A wire basket hangs between the two leg frames of a folding table, one hanger at each end. Design the hanger. It stays on the basket, swings in for packing, and lifts off the frame by hand.

Measure from the axis of the frame's cross tube, which is 25 mm in diameter and level. The basket's rim, a 4.5 mm round wire parallel to the tube, lies 45 mm lower and 34 mm towards the table's middle.

Along the tube, the frame's 25 mm uprights stand 125 mm each side of centre. The rim has flat wires, 5 mm wide, welded to its inner side at the centre and 98 mm each side of it.

If everything slides to one end, a hanger carries 100 N. Coating comes after the basket is welded. 12,000 a year.

One bent wire makes the whole hanger: two stems with an eye below and a hook above, joined by a bar behind the tube. The bar keeps the hooks in line and gives the fingers something to lift.

The stems are 216 mm apart. They pass through the gap between the rim's flat wires and the uprights, 5.5 mm from the first and 2.5 mm from the second.

The hooks have a 12.5 mm inside radius to sit on the tube. The hanger leans 37 degrees, so 50 N per stem becomes a 63 N pull. At the top, the stem's centre is 14.5 mm off the line of pull, which gives 0.91 N m. In 4 mm wire that is 145 MPa, against 235 for S235. A 3 mm wire would yield, at about 330 MPa.

The eyes are 6 mm inside, loose enough on the 4.5 mm rim to swing. They are bent open, closed round the rim, and coated with the basket.

The model, in OpenSCAD:

```openscad
// Bail.

$fn = 96;

TUBE_D = 25;
BOW_X = 355;
BOW_Z = 386;
RIM_L = 642;
RIM_Z = 341;
RIM_D = 4.5;
WIRE_R = 6;
BAIL_D = 4;
BAIL_W = 216;
BAIL_EYE_R = 5;
BAIL_EYE_ANGLE = 208;
BAIL_TAIL = 9;
BAIL_HOOK_ANGLE = 125;
BAIL_LIP = 22;
BAIL_PULL = [BOW_X - RIM_L / 2, 0, RIM_Z - BOW_Z]; // from the cross tube's axis to the rim's
BAIL_HOOK_R = (TUBE_D + BAIL_D) / 2;
BAIL_DROP = norm(BAIL_PULL) - (BAIL_EYE_R - (BAIL_D + RIM_D) / 2);
STEM_LEAN = asin((BAIL_HOOK_R - BAIL_EYE_R) / BAIL_DROP);
STEM_L = BAIL_DROP * cos(STEM_LEAN);
eps = 0.01;

// Straight wire along +z, sunk by eps into the arc that it starts from.
module line(length) {
    translate([0, 0, -eps])
        cylinder(d = BAIL_D, h = length + eps);
}

// Bent wire around the z axis, from the x axis on.
module arc(r, angle) {
    rotate_extrude(angle = angle)
        translate([r, 0])
            circle(d = BAIL_D);
}

// One side of the bail, from the eye's tail to the bar, with the stem along y.
module side() {
    translate([0, 0, BAIL_W / 2]) {
        // eye and tail
        translate([BAIL_HOOK_R - BAIL_EYE_R, -STEM_L, 0])
            rotate(-BAIL_EYE_ANGLE) {
                arc(BAIL_EYE_R, BAIL_EYE_ANGLE);
                translate([BAIL_EYE_R, 0, 0])
                    rotate([90, 0, 0])
                        line(BAIL_TAIL);
            }

        // stem
        translate([BAIL_HOOK_R, 0, 0])
            rotate([90, 0, 0])
                line(STEM_L + eps);

        // hook
        arc(BAIL_HOOK_R, BAIL_HOOK_ANGLE);

        // lip and the corner's bend
        rotate(BAIL_HOOK_ANGLE)
            translate([BAIL_HOOK_R, 0, 0]) {
                rotate([-90, 0, 0])
                    line(BAIL_LIP - WIRE_R + eps);
                translate([0, BAIL_LIP - WIRE_R, -WIRE_R])
                    rotate([0, -90, 0])
                        arc(WIRE_R, 90);
            }
    }
}

// Hangs from the cross tube's axis along -z, drawn without its lean of 37 degrees:
// eye, stem and hook each side, and a bar behind the tube.
module bail() {
    rotate([90, 0, 0])
        rotate(-STEM_LEAN) {
            for (m = [0, 1])
                mirror([0, 0, m])
                    side();

            // bar
            rotate(BAIL_HOOK_ANGLE)
                translate([BAIL_HOOK_R, BAIL_LIP, 0])
                    cylinder(d = BAIL_D, h = BAIL_W - 2 * WIRE_R + 2 * eps, center = true);
        }
}

bail();
```
